In a robot's joint, this hollow shaft turns at up to 2,400 rpm with 4.4 N m at peak, round a slower cable tube 18 mm across. From its front end it carries a lip seal for 22 at 0 to 4; the gear's wave generator, bore 24, at 7.5 to 26, which also pushes and pulls along the shaft; a second lip seal, for 25, at 26.7 to 30.7; a ball bearing 25 x 37 x 7 at 32.5 to 39.5; a bonded magnet ring, bore 27.5, at 42.5 to 71.5; a second such bearing at 75.5 to 82.5; and a brake hub with an encoder ring, bore 24, at 82.5 to 102.3. The 24 bores have a flat 0.7 deep, everything but the magnets must come off for service, and 120 shafts a year are needed.

Every part should slide on from its own end, so the diameters step up from both ends to one collar. They run 22, 24, 25 and 27.5 to a 30.5 collar, 2 wide, on which the magnets stop.

The shaft is 42CrMo4, turned from tube, 105.3 long. Its 19 bore clears the cable tube by 0.5 all round. The bearing seats are ground to 25.01. The 24 seats are 0.03 over size, so that generator, hub and encoder ring are pressed on, and each seat has a milled flat.

Two circlip grooves, ahead of the generator and behind the encoder ring, hold the stacks along the shaft. They carry no torque. That passes the generator's seat, where 1.8 mm of wall is left under the flat, and 4.4 N m give only about 3.4 MPa of shear. So the seats set the size, not the torque.

The model, in build123d:

```python
"""Large motor shaft. z = 0 is the seam at the joint's output; the shaft's front end stands at z = 32."""

import math
from types import SimpleNamespace as Sizes
from build123d import *

def joint_size(**given):
    """One size of joint. z runs along its axis, from the seam at the output to the cap; the branch points along x."""
    s = Sizes(**given)
    s.r, s.bore_r = s.d / 2, s.bore / 2
    s.z_pilot = s.z_gear + s.pilot_h
    s.z_seat = s.z_gear + s.carrier_t
    s.z_wave = s.z_pilot - 0.5 - s.wave_l
    s.z_nose = s.z_wave - 3.5 - s.seal[2]
    s.z_front = s.z_pilot + s.seal[2] + 2
    s.z_stator = s.z_front + s.bearing[2] + 1
    s.z_rear = s.z_stator + s.stator_l
    s.z_fixed = s.z_rear + 2
    s.z_brake = s.z_fixed + s.bearing[2]
    s.z_rings = s.z_brake + s.brake_l + 0.5
    s.z_clip = s.z_rings + 1.3
    s.z_bridge = s.z_brake + s.brake_l + 9
    s.z_head = s.z_bridge - BOARD_T
    s.z_mouth = s.z_head + s.tube_bearing[2] + 0.4
    s.z_board = s.z_bridge + BRIDGE.t + BRIDGE.gap
    s.z_boss = s.z_board + BOARD_T + s.cap_pillar
    s.wall_circle = (s.stator + s.carrier) / 4
    s.shaft_end, s.rotor_seat = s.bearing[0] - 1, s.bearing[0] + 2.5
    s.z_hub_shim, s.z_gap_shim = s.z_brake + s.brake_l - 2.1, s.z_head - ENCODER_GAP - ENCODER_T - GAP_SHIM
    s.ring_seat, s.z_ring_seat = s.bore + 1, round(s.z_cut - s.bore_r * math.tan(math.radians(SLANT))) - 2 * RING_LIP
    return s


BOARD_T = 1.6
SLANT = 24
RING_LIP = 4
BRIDGE = Sizes(t=3, gap=0.5, arm=9, boss=7, wall=1.5, heat_angle=135)
ENCODER_GAP, ENCODER_T = 0.6, 1.6
GAP_SHIM = 1
HUB_PRESS = 0.03  # H7/r5 for wave generator, brake hub and motor encoder ring. At its loosest the large wave generator holds 18 N m, against 4.4
LARGE = joint_size(name="Large", d=148, long=188, z_branch=96, z_cut=138, trim=(8, 18), crown=8, plug=0, bore=139, socket=134, socket_l=13, seam_screws=(12, 5, 14),
                   gear=32, ratio=120, gear_d=138, gear_body=113, cup=80, hub=98, z_flange=15, z_gear=53.5, pilot=90, pilot_h=5, wave_l=18.5, gear_screws=(12, 6, 60, 125), out_screws=(8, 8, 18, 72), out_l=28, dowel=5,
                   carrier=98, carrier_t=11.5, ring_t=13, stator=85, stator_l=33, rotor=51, bearing=(25, 37, 7), bearing_name="6805", tube=(18, 14), tube_bearing=(17, 23, 4), tube_bearing_name="6703", brake=68, brake_l=18,
                   pillar_r=38.3, cap_pillar=35, board=96, board_hole=22, rings=(44, 32), heat=(26, 40, 38), plugs="Large", cores=("Large", "Large"), mouths=(16, 36), notch=(42, 10), lead_hole=10,
                   seal=(25, 32, 4), nose_seal=(22, 28, 4), watts=750, rpm=2400, brake_nm=3, rated=260, peak=400, tilt=500, grams=(3600, 620, 190, 330))
CIRCLIPS = {16: Sizes(groove=15.2, t=1, wide=2.2, lugs=3.7), 24: Sizes(groove=22.9, t=1.2, wide=3, lugs=4.4)}  # DIN 471


def outline(corners):
    """A face through corners (x, y), or (x, y, radius) where they are rounded."""
    ends = []
    for before, (x, y, *r), after in zip([corners[-1], *corners], corners, [*corners[1:], corners[0]]):
        p = Vector(x, y)
        if r and r[0]:
            u, v = (Vector(*before[:2]) - p).normalized(), (Vector(*after[:2]) - p).normalized()
            half = math.acos(u.dot(v)) / 2
            ends.append([p + u * (r[0] / math.tan(half)), p + (u + v).normalized() * (r[0] / math.sin(half) - r[0]), p + v * (r[0] / math.tan(half))])
        else:
            ends.append([p])
    with BuildSketch() as sketch:
        with BuildLine():
            for here, ahead in zip(ends, [*ends[1:], ends[0]]):
                if len(here) == 3:
                    ThreePointArc(*here)
                if (here[-1] - ahead[0]).length > 1e-6:
                    Line(here[-1], ahead[0])
        make_face()
    return sketch.sketch


def oblong(x0, x1, y0, y1, r=0.0):
    return [(x0, y0, r), (x1, y0, r), (x1, y1, r), (x0, y1, r)]


def prism(corners, start, end, plane=Plane.XY, mode=Mode.ADD):
    """Extrudes an outline along the plane's normal."""
    extrude(plane.offset(start) * outline(corners), end - start, dir=plane.z_dir, mode=mode)


def cut(corners, start, end, plane=Plane.XY):
    prism(corners, start, end, plane, Mode.SUBTRACT)


def turned(profile, plane=Plane.XY, mode=Mode.ADD):
    """Revolves corners (radius, height) about the plane's normal."""
    revolve(Plane(plane.origin, plane.x_dir, -plane.y_dir) * outline(profile), Axis(plane.origin, plane.z_dir), mode=mode)


def sleeve(bore, d, start, end, plane=Plane.XY, mode=Mode.ADD):
    turned(oblong(bore / 2, d / 2, start, end), plane, mode)


def broken(profile):
    """A turned profile with 45 degree chamfers at the corners given as (radius, height, size)."""
    out = []
    for before, (r, z, *size), after in zip([profile[-1], *profile], profile, [*profile[1:], profile[0]]):
        toward = lambda q: tuple(Vector(r, z) + (Vector(*q[:2]) - Vector(r, z)).normalized() * size[0])[:2]
        out += [toward(before), toward(after)] if size else [(r, z)]
    return out


def shaft_flats(s):
    """Where the wave generator, and the brake hub with the encoder ring, sit."""
    return (s.z_wave - 3, s.z_pilot - 0.5), (s.z_brake - 0.3, s.z_clip + 3)


def shaft_grooves(s):
    """Root diameter and flanks of the two circlips' grooves. The rear clip holds encoder ring, shim, brake hub and the rear bearing's inner ring."""
    c = CIRCLIPS[s.shaft_end]
    return (c.groove, s.z_clip - 0.1, s.z_clip + c.t), (c.groove, s.z_wave - c.t, s.z_wave + 0.1)


def shaft_profile(s, stock=0.0):
    """Its nose runs in a seal in the reducer's hub, so that no grease gets between shaft and cable tube. stock: what is left for grinding."""
    (z0, z1), (z2, z3) = shaft_flats(s)
    hole, nose, end, seat, rotor, z = s.tube[0] / 2 + 0.5, s.nose_seal[0] / 2 + stock, (s.shaft_end + HUB_PRESS) / 2 + 0.75 * stock, s.bearing[0] / 2 + 0.005 + stock, s.rotor_seat / 2, s.z_stator
    return broken([(hole, s.z_nose), (nose, s.z_nose, 0.5), (nose, z0), (end, z0, 0.4), (end, z1), (seat, z1, 0.3), (seat, z - 1), (rotor, z - 1), (rotor, z), (rotor + 1.5, z), (rotor + 1.5, z + 2), (rotor, z + 2),
                   (rotor, s.z_fixed, 0.3), (seat, s.z_fixed), (seat, z2, 0.3), (end, z2), (end, z3, 0.4), (hole, z3)])


s = LARGE

with BuildPart() as shaft:
    turned(shaft_profile(s))
    for root, z0, z1 in shaft_grooves(s):
        sleeve(root, s.shaft_end + 1, z0, z1, mode=Mode.SUBTRACT)
    for z0, z1 in shaft_flats(s):
        cut(oblong(s.shaft_end / 2 - 0.7, s.shaft_end, -10, 10), z0, z1)

result = shaft.part
```
